Closing the gear room of a sub-micro servo, this part also fixes the servo to the aircraft and stops its output (mm; z from the servo's base, x and y from its centre). It meets the middle case at z = 14.8, where four 1.0 thread-forming screws arrive at x = ±4.3, y = ±10.4 and end at z = 18.55, and two 1.7 mounting screws stand at y = ±13.9; it holds an 8 × 2 ball bearing from z = 22.45 at y = 6.0 and a 1.0 axle that ends at z = 23.5 at y = 0.15. Ridges of the middle case rise into it up to z = 17.0 and must locate it: one inside the front wall, from y = −10.7 to −9.7, and one inside each side wall, from x = ±3.7 to ±4.7 and y = −8.4 to −4.4; a lower one, up to z = 15.5, stands inside each side wall from x = ±4.1 to ±4.7 and y = 2.4 to 3.8. About the bearing's axis turn a 9.62 wheel up to z = 15.55 and the output's 9.0 wheel, toothed from z = 18.15 to 21.95; about the axle turns a 9.2 wheel from z = 15.8 to 17.9, with its pinion up to 21.95. Round the bearing's axis swings a 30° wide lug, 4.82 in radius from z = 16.2 to 22.25 and 4.58 up to 22.65, pointing to +y at neutral, which must stop at ±95° under 0.196 N·m, while the bearing brings about 50 N and the axle 30 N sideways; the mounting face allows 36 × 12, and the yearly need is 50,000.

ABS, injection moulded, puts tabs, bearing pocket and stops in one piece, so they keep their places to each other.

The tabs are 1.8 thick and 32.4 over both, with 1.9 holes for the mounting screws. Side walls are 1.0, thinned to 0.83 where the lug swings.

Two ribs on the side walls stop the lug. Beside the wheel they overlap it by only about 0.2, so each has a ledge higher up that reaches further in.

The bearing is pressed between six crush ribs, against a lip that touches only its outer ring. The axle's blind seat has a wide lead-in, because it is found unseen; over its full-width length of 1.13, 30 N gives 27 MPa. That hole ends at z = 23.6, and the cap's top is at 23.7, so a raised shield adds 0.3 of cover over it.

The screws form their threads in 0.8 pilot holes, 4.5 deep.

CAD program (build123d, mm):

```python
"""Top case."""

import math
from collections import namedtuple
from build123d import *

snug = 0.02
slip = 0.05
free_play = 0.1
press = 0.1
crush_r, crush_ribs = 0.4, 6
end_float = 0.15
case_l, case_w, case_h = 23.6, 11.5, 25.5
corner_r = 1.0
draft_angle = 0.5
wall, plate_t = 1.0, 1.05  # side walls; end walls, roof and bearing lip
top_seam = 14.8
deck_z = 13.8  # the gear deck is sunk below the upper seam
ridge_l = 4.0
ridge_y = -6.4
key_rib_w, key_rib_h = 1.0, 0.35
lead_in, inside_r = 0.15, 0.3
tab_span, tab_t, tab_edge_r = 32.4, 1.8, 0.2
tab_pitch, tab_hole_d = 27.8, 1.9
shoulder_z, crest_z, crest_y, shoulder_r = 21.0, 23.4, 2.5, 0.35
cap_z, cap_edge_r = 23.7, 0.3
cap_foot_z = shoulder_z - 0.6
cap_foot = (5.35, 4.7, -11.4, 11.6)  # half width, half width of the nose, nose y, tail y
cap_top = (5.15, 4.3, -10.2, 11.5)
cap_waist_y = -1.0  # the cap starts to narrow here
shield_z, shield_nose_y, shield_nose_w = 24.0, -2.9, 6.0
rib_w, rib_h, rib_pitch, rib_start_y = 0.7, 0.12, 1.1, -2.3
rib_lengths = (2.9, 2.7, 3.1, 3.3, 3.7)
boss_d, boss_edge_r, boss_blend_r = 9.7, 0.3, 0.2
label_w = 8.0
label_l = 6.0
label_r = 0.6
label_y = -6.5
label_play, label_sink = 0.1, 0.15
gear_room_z, roof_z = shoulder_z - wall, cap_z - label_sink - plate_t
screw_x, screw_y = 4.3, 10.4
screw_hole_d, screw_pilot_d, screw_pilot_l = 1.1, 0.8, 4.5
post_r = 1.5
top_post_r = 1.35
output_y = 6.0
centres, motor_centres = 5.85, 5.8
pin_y = output_y - centres
stop_angle = 95
Stage = namedtuple("Stage", "centres module pinion_teeth pinion_shift pinion_d wheel_teeth wheel_shift wheel_d face")
stage_1 = Stage(motor_centres, 0.195, 9, 0.85, 2.38, 51, -1.1, 10.0, 0.55)
stage_2 = Stage(centres, 0.23, 10, 0.72, 3.0, 40, -0.26, 9.62, 0.85)
stage_3 = Stage(centres, 0.245, 11, 0.92, 3.5, 35, 0.06, 9.2, 2.1)
stage_4 = Stage(centres, 0.3, 10, 0.4, 3.82, 28, 0.15, 9.0, 3.8)
gear_gap, thrust_h = 0.25, 0.05  # overlapping wheels stay apart when a gear lifts by the end float
gate_room = 0.4
gear_1_z = deck_z + free_play
gear_2_z = gear_1_z + stage_1.face + gear_gap
gear_3_z = gear_2_z + stage_2.face + gear_gap
output_z = gear_3_z + stage_3.face + gear_gap
gear_top_z = output_z + stage_4.face
pin_d = 1.0
pin_l = 11.6
pin_seat_l = 2.0
pin_float = 0.1
pin_top_boss_d = 2.3
pin_lead_in = 0.3
pin_z = gear_1_z - pin_seat_l
bearing_od = 8.0
bearing_w = 2.0
inner_ring_od, outer_ring_id = 5.8, 7.1
bearing_z = case_h - plate_t - bearing_w
shaft_hole_d = 5.3
sweep_r = 4.85  # room of the stop lug and of gear 2 in the top case
lug_half_angle = 15
lug_play = 0.07
lug_drop = output_z - gear_3_z - gate_room
stop_in_r, stop_out_r, stop_half_angle = stage_4.wheel_d / 2 + lug_play, 5.5, 6
ledge_r, ledge_z = 4.15, gear_top_z + end_float + thrust_h  # the stop ribs reach in over the teeth, and let the bearing pass
recess_r, recess_z = 4.65, bearing_z + 0.4  # round the mouth of the bearing pocket, for the nib on the lug
on_floor = (Align.CENTER, Align.CENTER, Align.MIN)
lean = math.tan(math.radians(draft_angle))
corners = [(sx * screw_x, sy * screw_y) for sx in (-1, 1) for sy in (-1, 1)]


def level(z):
    return Plane.XY.offset(z)


def case_outline(z, inset=0.0):
    """The case's section at height z, drawn in by inset."""
    with BuildSketch(level(z)) as outline:
        RectangleRounded(case_w - 2 * inset, case_l - 2 * inset, max(corner_r - inset, 0.2))
    return outline.sketch


def case_room(z, depth, post=post_r):
    """The drafted room behind an open end at height z, with a screw post in each corner. A negative depth goes down."""
    way = math.copysign(1, depth)
    with BuildPart() as room:
        with BuildSketch(Plane((0, 0, z), x_dir=(1, 0, 0), z_dir=(0, 0, way))):
            Rectangle(case_w - 2 * wall, case_l - 2 * plate_t)
        extrude(amount=abs(depth), taper=draft_angle)
        fillet(room.edges().group_by(Axis.Z)[-1 if depth > 0 else 0], inside_r)
        reach = abs(depth) + 2 * lead_in
        radii = (post, post + lean * reach)[::int(way)]
        with Locations(*[(x, y, min(z, z + depth) - lead_in) for x, y in corners]):
            Cone(*radii, reach, align=on_floor, mode=Mode.SUBTRACT)
    return room.part


def sector(z, r_in, r_out, middle, half_angle, centre=(0, 0)):
    """A piece of a ring at height z."""
    with BuildSketch(Plane((*centre, z))) as piece:
        with BuildLine():
            outer = CenterArc((0, 0), r_out, middle - half_angle, 2 * half_angle)
            inner = CenterArc((0, 0), r_in, middle - half_angle, 2 * half_angle)
            Line(outer @ 0, inner @ 0)
            Line(outer @ 1, inner @ 1)
        make_face()
    return piece.sketch


def ribbed_seat(z, d):
    """The section of a seat on the output axis, whose crush ribs grip a part of diameter d."""
    with BuildSketch(Plane((0, output_y, z))) as seat:
        Circle((d + slip) / 2)
        with PolarLocations((d - press) / 2 + crush_r, crush_ribs, start_angle=30):
            Circle(crush_r, mode=Mode.SUBTRACT)
    return seat.sketch


def wheel_well(y, r, z, depth):
    """The drafted room of radius r for a wheel, behind an open end at height z. A negative depth goes down."""
    with BuildPart() as well:
        with BuildSketch(Plane((0, y, z), x_dir=(1, 0, 0), z_dir=(0, 0, math.copysign(1, depth)))):
            Circle(r + lean * abs(depth))
        extrude(amount=abs(depth), taper=draft_angle)
    return well.part


def cap_outline(z, half_w, nose_half_w, nose_y, tail_y):
    """Plan of the cap: straight sides that curve in toward a square nose."""
    with BuildSketch(level(z)) as plan:
        with BuildLine():
            Polyline((-half_w, cap_waist_y), (-half_w, tail_y), (half_w, tail_y), (half_w, cap_waist_y))
            for side in (-1, 1):
                TangentArc((side * half_w, cap_waist_y), (side * nose_half_w, nose_y), tangent=(0, -1))
            Line((-nose_half_w, nose_y), (nose_half_w, nose_y))
        make_face()
        fillet(plan.vertices().group_by(Axis.Y)[0], 0.5)
        fillet(plan.vertices().group_by(Axis.Y)[-1], 0.85)
    return plan.sketch


def top_case_skin():
    """The top case's outside, solid."""
    with BuildPart() as arched:
        extrude(case_outline(top_seam), amount=crest_z + 1 - top_seam, taper=draft_angle)
        with BuildSketch(Plane.YZ):
            with BuildLine():
                for end in (-1, 1):
                    TangentArc((crest_y, crest_z), (end * case_l / 2, shoulder_z), tangent=(end, 0))
                Polyline((-case_l / 2, shoulder_z), (-case_l / 2, case_h), (case_l / 2, case_h), (case_l / 2, shoulder_z))
            make_face()
        extrude(amount=case_w, both=True, mode=Mode.SUBTRACT)
        arch = arched.edges().filter_by(lambda edge: edge.bounding_box().min.Z > cap_foot_z)
        crest = arch.filter_by(GeomType.LINE).sort_by(Axis.Z)[-1]
        fillet([edge for edge in arch if edge != crest], shoulder_r)
    with BuildPart() as cap:
        loft([cap_outline(cap_foot_z, *cap_foot), cap_outline(cap_z, *cap_top)], ruled=True)
        fillet(cap.edges().group_by(Axis.Z)[-1], cap_edge_r)
    with BuildPart() as tabs:
        with BuildSketch(level(top_seam)):
            RectangleRounded(case_w, tab_span, corner_r)
        extrude(amount=tab_t, taper=draft_angle)
        fillet(tabs.edges().group_by(Axis.Z)[-1], tab_edge_r)
    with BuildPart() as shield:
        with BuildSketch(level(cap_z)):
            with BuildLine():
                flank_x = boss_d / 2 - 0.15
                for side in (-1, 1):
                    TangentArc((side * flank_x, output_y), (side * shield_nose_w / 2, shield_nose_y), tangent=(0, -1))
                Line((-flank_x, output_y), (flank_x, output_y))
                Line((-shield_nose_w / 2, shield_nose_y), (shield_nose_w / 2, shield_nose_y))
            make_face()
        extrude(amount=shield_z + boss_blend_r - cap_z, taper=20)
        # Its top blends into the bearing boss
        with BuildSketch(Plane.YZ.shift_origin((0, output_y, shield_z))) as relief:
            with Locations((boss_d / 2 - 0.02, 0)):
                Rectangle(boss_d, wall, align=(Align.MIN, Align.MIN))
            fillet(relief.vertices().group_by(Axis.X)[0].sort_by(Axis.Y)[0], boss_blend_r)
        revolve(axis=Axis((0, output_y, 0), (0, 0, 1)), mode=Mode.SUBTRACT)
    with BuildPart() as skin:
        add(arched)
        add(cap)
        add(tabs)
        add(shield)
        # Ribs on the shield, and the bearing boss
        with BuildSketch(level(shield_z)):
            for k, length in enumerate(rib_lengths):
                with Locations(((k - 2) * rib_pitch, rib_start_y)):
                    Rectangle(rib_w, length, align=(Align.CENTER, Align.MIN))
        extrude(amount=rib_h)
        with Locations((0, output_y, cap_z - cap_edge_r)):
            Cone(boss_d / 2 + 0.03, boss_d / 2, case_h - cap_z + cap_edge_r, align=on_floor)
        fillet(skin.edges().group_by(Axis.Z)[-1], boss_edge_r)
        with BuildSketch(level(cap_z)):
            with Locations((0, label_y)):
                RectangleRounded(label_w + 2 * label_play, label_l + 2 * label_play, label_r + label_play)
        extrude(amount=-label_sink, mode=Mode.SUBTRACT)
    return skin.part


skin = top_case_skin()
with BuildPart() as top:
    add(skin)
    add(case_room(top_seam, gear_room_z - top_seam, top_post_r), mode=Mode.SUBTRACT)
    # Room under the cap
    with BuildSketch(level(gear_room_z)):
        wide, narrow, nose_y = cap_foot[0] - wall, cap_foot[1] - 1.7, cap_foot[2] + 1.6
        Polygon((-wide, output_y), (-wide, -5), (-narrow, nose_y), (narrow, nose_y), (wide, -5), (wide, output_y), align=None)
    extrude(amount=roof_z - gear_room_z, taper=5, mode=Mode.SUBTRACT)
    # Collar of the bearing pocket
    with Locations((0, output_y, bearing_z)):
        Cylinder(bearing_od / 2 + wall, roof_z - bearing_z, align=on_floor)
    # Room for gear 2 and for the output wheel with its lug; it thins the walls beside them
    add(wheel_well(output_y, sweep_r, top_seam, bearing_z - top_seam), mode=Mode.SUBTRACT)
    # Ribs behind the middle case's tall side ridges locate the two cases lengthwise
    with BuildSketch(Plane((0, ridge_y + ridge_l / 2 + key_rib_w / 2, gear_room_z), x_dir=(1, 0, 0), z_dir=(0, 0, -1))):
        with GridLocations(case_w - 2 * wall, 1, 2, 1):
            Rectangle(2 * key_rib_h, key_rib_w)
    extrude(amount=gear_room_z - top_seam, taper=draft_angle)
    # Recess for the lug's nib; the stop ribs close its ends
    rib_angle = stop_angle + lug_half_angle + stop_half_angle
    recess = sector(bearing_z, outer_ring_id / 2, recess_r, 90, rib_angle, (0, output_y))
    extrude(recess, amount=recess_z - bearing_z, mode=Mode.SUBTRACT)
    # Stop ribs on the side walls, outside the teeth, each with a ledge above them; they meet the lug over its whole height
    for side in (-1, 1):
        for in_r, foot_z in ((stop_in_r, output_z - lug_drop), (ledge_r, ledge_z)):
            rib = sector(recess_z, in_r, stop_out_r, 90 + side * rib_angle, stop_half_angle, (0, output_y))
            extrude(-rib.face(), amount=recess_z - foot_z, taper=draft_angle)
    # Boss of the gear pin, with a wide lead-in; the seat bears 27 MPa at stall
    with Locations((0, pin_y, gear_top_z + end_float)):
        Cylinder(pin_top_boss_d / 2, roof_z - gear_top_z - end_float, align=on_floor)
    with Locations(Plane((0, pin_y, gear_top_z + end_float), z_dir=(0, 0, -1))):
        CounterSinkHole((pin_d + snug) / 2, pin_d / 2 + pin_lead_in, pin_z + pin_l + pin_float - gear_top_z - end_float, 120)
    # Bearing pocket; its lip bears on the outer ring only
    extrude(ribbed_seat(bearing_z, bearing_od), amount=bearing_w, mode=Mode.SUBTRACT)
    with Locations((0, output_y, bearing_z)):
        Cone(bearing_od / 2 + free_play, bearing_od / 2 - press, 0.4, align=on_floor, mode=Mode.SUBTRACT)
        Cylinder(inner_ring_od / 2 + 0.2, bearing_w + free_play, align=on_floor, mode=Mode.SUBTRACT)
        Cylinder(shaft_hole_d / 2, case_h - bearing_z, align=on_floor, mode=Mode.SUBTRACT)
    # Pilot holes of the screws, with a lead-in
    with Locations(*[(x, y, top_seam) for x, y in corners]):
        taper = lean * screw_pilot_l / 2
        Cone(screw_pilot_d / 2 + taper, screw_pilot_d / 2 - taper, screw_pilot_l, align=on_floor, mode=Mode.SUBTRACT)
        Cone(screw_hole_d / 2, screw_pilot_d / 2 - taper, 0.3, align=on_floor, mode=Mode.SUBTRACT)
    with Locations((0, 0, top_seam)):
        with GridLocations(1, tab_pitch, 1, 2):
            Cylinder(tab_hole_d / 2, tab_t, align=on_floor, mode=Mode.SUBTRACT)

result = top.part
```
